A lifting arm's lower link is levelled by a steel plate, 15 mm thick and 84 wide, that lies flat against the outside of the arm's head and swings up to 6 mm either way at the height of the link's pin. This part is welded to the head beside the plate and holds an M10 set screw with a thin locknut that pushes on the plate's edge, which stands 42 mm from the pin's centre in mid-position; one part stands on each side of the plate, on both faces of the head. The screw presses with up to 15 kN when the arm is loaded at full reach, and 240 parts are needed a year.

The lug is a short cantilever that takes 15 kN along the screw. I cut it from 15 mm S355 plate: less 0.5 mm for the nut's seat, that gives the M10 thread 14.5 mm of engagement, almost one and a half diameters, and apart from the bevels and the nut's seat described below, the part needs no machining but the drilling and tapping, done in a jig after welding so that heat does not spoil the thread.

The screw sits 10 mm from the head's face. The locknut measures 18.5 across its corners, so it just turns clear of the head, and the screw still bears within the plate's 15 mm edge. The lug stands 22 mm out, which leaves 7 mm of metal beyond the thread.

A square foot would leave no room for its welds: the nut has under 1 mm to the head, so a 5 mm fillet would keep it off its seat, and on the other side the plate, 10 mm away in mid-position, swings to within 4 mm and would meet the fillet there. So both 32 mm edges of the foot have a bevel of 4 mm at 45°, and are welded flush with the lug's faces; a bevel of 5 mm would run right up to the thread. The nut's seat is spot-faced in the tapping jig, 19 mm across and 0.5 mm deep, which takes off whatever the weld stands proud there.

At the weld the bending moment is 15 kN × 10 mm = 150 N m. With 32 mm of width the section modulus is 32 × 15² / 6 = 1,200 mm³, and the stress 125 MPa. The bevelled welds leave the middle 7 mm unjoined, which makes that 32 × (15³ − 7³) / (6 × 15) = 1,078 mm³ and 139 MPa. The spot face takes 0.5 mm off the weld under the nut; even off both faces and over the whole width, that would leave 32 × (14³ − 7³) / (6 × 14) = 915 mm³ and 164 MPa, under half of the steel's yield strength of 355 MPa. The two outer corners are rounded by 8 mm.

The part in CadQuery (millimetres):

```python
"""Adjuster lug."""

import cadquery as cq

ADJUSTER_LUG_T = 15
ADJUSTER_SCREW_Y = 10
FOOT_BEVEL = 4  # for welds flush with both faces; it ends 1 short of the thread
NUT_SEAT_D, NUT_SEAT_DEEP = 19, 0.5  # spot-faced after welding

result = (
    cq.Workplane("XY")
    .box(22, 32, ADJUSTER_LUG_T, centered=(False, True, False))
    .edges("|Z and >X")
    .fillet(8)
    .faces("<X")
    .edges("|Y")
    .chamfer(FOOT_BEVEL)
    # the nut's side; the plate is on the other
    .cut(
        cq.Workplane("XY", origin=(ADJUSTER_SCREW_Y, 0, 0))
        .circle(10 / 2)
        .extrude(ADJUSTER_LUG_T)
    )
    .cut(
        cq.Workplane("XY", origin=(ADJUSTER_SCREW_Y, 0, ADJUSTER_LUG_T))
        .circle(NUT_SEAT_D / 2)
        .extrude(-NUT_SEAT_DEEP)
    )
)
```
